- Compound gear, second of three between a servo's motor and its output. 60,000 a year.
- Heights count from the gear deck. It turns on a fixed 1.2 mm steel pin that stands on a hood, 4.3 mm across and 3.9 high. The hood covers the motor's pinion, so the gear has to reach down round it.
- Driven by an acetal pinion on an axis 7 mm away: 10 teeth, module 0.28, 20°, shift +0.4, up to 3.45. That pinion's own wheel, 12.5 mm across, ends at 0.97.
- Drives a glass-filled nylon wheel on the same far axis: 27 teeth, module 0.4, 25°, addendum 0.9, shift -0.2, from 7.17 to 10.17. Below it, from 3.47 to 7.17, turns a pinion 7.3 mm across.
- The cover's boss is at 10.31.
- 0.063 N m at stall, 723 rpm free, greased.

The hood stands where a hub would be, so the gear is a bell: a 40-tooth wheel low down, a roof above the hood and an 8-tooth pinion on top. It's moulded in one shot.

The pinion carries 0.063 N m / 1.6 mm = 39 N on 3 mm of width. That's an estimated 130 MPa at the roots, more than acetal bears. PBT-GF30 does, with a small margin, and it differs from both mating plastics.

The bell is 6.25 mm outside and 4.65 mm inside. That leaves 0.25 mm to the neighbouring 7.3 mm pinion and just under 0.2 mm to the hood. A 4.3 mm neck backs the foot of the teeth up to 0.3 mm below the driven wheel.

The 1.24 mm bore runs 6.25 mm along the pin, which limits tilt. A ring 0.5 mm deep under the wheel hides the gate stubs.

The model, in CadQuery:

```python
"""Second gear. Its underside lies on z = 0, which is 1.27 above the gear deck.
DECK, HOOD_TOP, BELL_CEILING, GEAR_TOP and the names in _Z count from the bottom of the case, 15.5 below the deck."""

import math
import cadquery as cq


class Stage:
    def __init__(self, module, pinion, wheel, pressure, addendum, clearance, shift, backlash):
        self.module, self.pinion, self.wheel, self.pressure = module, pinion, wheel, pressure
        self.addendum, self.clearance, self.shift, self.backlash = addendum, clearance, shift, backlash


DRAFT = 0.5
SLOPE = math.tan(math.radians(DRAFT))
DECK = 15.5
SEAM_BREAK = 0.15
INSIDE_R = 0.3
STAGE_2 = Stage(0.28, 10, 40, 20, 1, 0.2, 0.4, 0.04)
STAGE_3 = Stage(0.4, 8, 27, 25, 0.9, 0.2, 0.2, 0.02)
THRUST_PLAY = 0.02
PAD_H = 0.15
WHEEL_GAP = 0.3  # between wheels that overlap; 0.12 or more is left with all end float against it
FACE_1, FACE_2, FACE_3, FACE_4 = 0.8, 1.9, 3, 3.4  # width in mesh
FIRST_Z = DECK + PAD_H + THRUST_PLAY
SECOND_Z = FIRST_Z + FACE_1 + WHEEL_GAP
THIRD_Z = SECOND_Z + FACE_2 + WHEEL_GAP
THIRD_H = FACE_4 + WHEEL_GAP + FACE_3
GEAR_TOP = THIRD_Z + THIRD_H
SECOND_HUB_D, SECOND_RIM_D, SECOND_CORING = 6.6, 9.2, 0.5
HOOD_TOP = 19.4
BELL_D, BELL_BORE, BELL_ROOF, BELL_R, BELL_NECK_D = 6.25, 4.65, 0.9, 0.5, 4.3
BELL_CEILING = HOOD_TOP + THRUST_PLAY
GEAR_BORE = 1.24


def polar(radius, degrees):
    return radius * math.cos(math.radians(degrees)), radius * math.sin(math.radians(degrees))


def tapered(diameter, height):
    """A drafted pin or boss, its foot on z = 0."""
    return cq.Workplane(obj=cq.Solid.makeCone(diameter / 2, diameter / 2 - height * SLOPE, height))


def tip_radius(stage, teeth, shift):
    return stage.module * (teeth / 2 + stage.addendum + shift)


def toothed(stage, teeth, shift, thinning, turn):
    """An involute spur outline with a tooth on +x, turned by so many degrees; each root is one arc, tangent to both flanks."""
    pressure = math.radians(stage.pressure)
    base, tip = stage.module * teeth / 2 * math.cos(pressure), tip_radius(stage, teeth, shift)
    root = tip - (2 * stage.addendum + stage.clearance) * stage.module
    thickness = math.pi / 2 + 2 * shift * math.tan(pressure) - thinning / stage.module
    half_tooth = thickness / teeth + math.tan(pressure) - pressure  # angles at the base circle
    half_gap = math.pi / teeth - half_tooth

    def root_under(roll):
        return base * (1 / math.cos(half_gap + roll) - math.tan(half_gap + roll) + roll)

    foot = min((k / 1000 for k in range(1000)), key=lambda roll: abs(root_under(roll) - root))
    steps = 4 if teeth < 30 else 2  # a flank is two arcs, or one on a large wheel
    rolls = [foot + (math.sqrt((tip / base) ** 2 - 1) - foot) * k / steps for k in range(steps + 1)]
    flank = [(base * math.hypot(1, roll), math.degrees(half_tooth - roll + math.atan(roll))) for roll in rolls]
    pitch, points = 360 / teeth, []
    for middle in (turn + k * pitch for k in range(teeth)):
        rising, falling = ([polar(r, middle + side * a) for r, a in flank] for side in (-1, 1))
        points += [*rising, polar(tip, middle), *falling[::-1], polar(root, middle + pitch / 2)]
    outline = cq.Workplane("XY").moveTo(*points[0])
    for through, end in zip(points[1::2], points[2::2] + points[:1]):
        outline = outline.threePointArc(through, end)
    return outline.close()


def pinion_outline(stage, turn=0.0):
    return toothed(stage, stage.pinion, stage.shift, 0, turn)


def wheel_outline(stage, turn=0.0):
    return toothed(stage, stage.wheel, -stage.shift, stage.backlash, turn)


def gap_on_left(teeth):
    """The turn that brings a gap to -x, to take the mate's tooth."""
    return 180 + 180 / teeth


ceiling = BELL_CEILING - SECOND_Z
wheel = wheel_outline(STAGE_2, gap_on_left(STAGE_2.wheel)).extrude(FACE_2)
bell = tapered(BELL_D, ceiling + BELL_ROOF).faces(">Z").edges().fillet(BELL_R)
neck = tapered(BELL_NECK_D, THIRD_Z + FACE_4 - SECOND_Z)
pinion = pinion_outline(STAGE_3, gap_on_left(STAGE_3.pinion)).extrude(GEAR_TOP - SECOND_Z)
coring = (
    cq.Workplane("XY")
    .circle(SECOND_RIM_D / 2)
    .circle(SECOND_HUB_D / 2)
    .extrude(SECOND_CORING)
    .faces(">Z")
    .edges()
    .fillet(INSIDE_R)
)
bore = cq.Workplane("XY").circle(GEAR_BORE / 2).extrude(GEAR_TOP - SECOND_Z)
bore_mouth = cq.selectors.BoxSelector(
    (-GEAR_BORE, -GEAR_BORE, ceiling - 0.1), (GEAR_BORE, GEAR_BORE, ceiling + 0.1), boundingbox=True
)

result = (
    wheel.union(bell)
    .union(neck)
    .union(pinion)
    .cut(tapered(BELL_BORE, ceiling))
    .cut(coring)
    .cut(bore)
    .edges(bore_mouth)
    .chamfer(SEAM_BREAK)
)
```
